The engine hood of our armoured carrier has to come off for repairs. It sits on the top edges of the hull's sides and needs three anchor points on each, 72 a year in all.

The datum is the outer top edge of the side, a vertical steel plate 16 mm thick. The hood's skin is 6 mm thick. It starts at that edge with its outer face flush, and leans inward by 5°. Each fixing hole in the skin is 13.5 mm, for an M12 bolt put in from outside, 25 mm up along the slope. Nobody can reach a nut inside once the hood is on.

Assume a hood of 350 kg, thrown upward at 20 g by a mine: about 11.5 kN at each point. The engine bay is hot and oily.

The bolt has to find a fixed thread behind a leaning skin. I cut the lug's side view from 25 mm S355 plate, so the laser makes the 5° seat and no milling is needed. The thread is then drilled and tapped from the plate's edge, square to the skin.

The lug reaches 40 mm down the inside of the hull's plate, where it is welded, and a shoulder rests on the plate's top edge. Above that it rises 50 mm against the skin. The M12 thread runs right through, over 30 mm long, with 6.5 mm of steel on either side.

The weakest section is just under the shoulder, 24 × 25 mm. An upward pull of 11.5 kN acts about 20 mm from its middle, which gives 96 MPa in bending and 19 MPa in tension. That is about a third of the yield strength.

The part in CadQuery (millimetres):

```python
"""Hood lug."""

from math import cos, radians, tan
import cadquery as cq

DECK_Z = 1000
HULL_X = 705
TUB = 16
LEAN = 5
ARMOUR = 6
HOOD_BOLT_UP = 25
HOOD_LUG_T = 25


def side_x(z, depth=0):
    return HULL_X - depth / cos(radians(LEAN)) - (z - DECK_Z) * tan(radians(LEAN))


HOOD_LUG_THREAD = (
    cq.Location((0, 0, 0), (0, 1, 0), -LEAN)
    * cq.Location((-ARMOUR, 0, HOOD_BOLT_UP))
    * cq.Location((0, 0, 0), (0, 1, 0), 90)
)


def hood_lug_blank():
    """The origin lies on the outer top edge of the tub's side."""
    seat = [(side_x(DECK_Z + z, ARMOUR) - HULL_X, z) for z in (0, 50)]
    return (
        cq.Workplane("XZ")
        .polyline([(-TUB, -40), (-TUB, 0), *seat, (-40, 50), (-40, -40)])
        .close()
        .extrude(HOOD_LUG_T / 2, both=True)
    )


hole = cq.Workplane(cq.Plane(HOOD_LUG_THREAD)).circle(12 / 2).extrude(100, both=True)

result = hood_lug_blank().cut(hole)
```
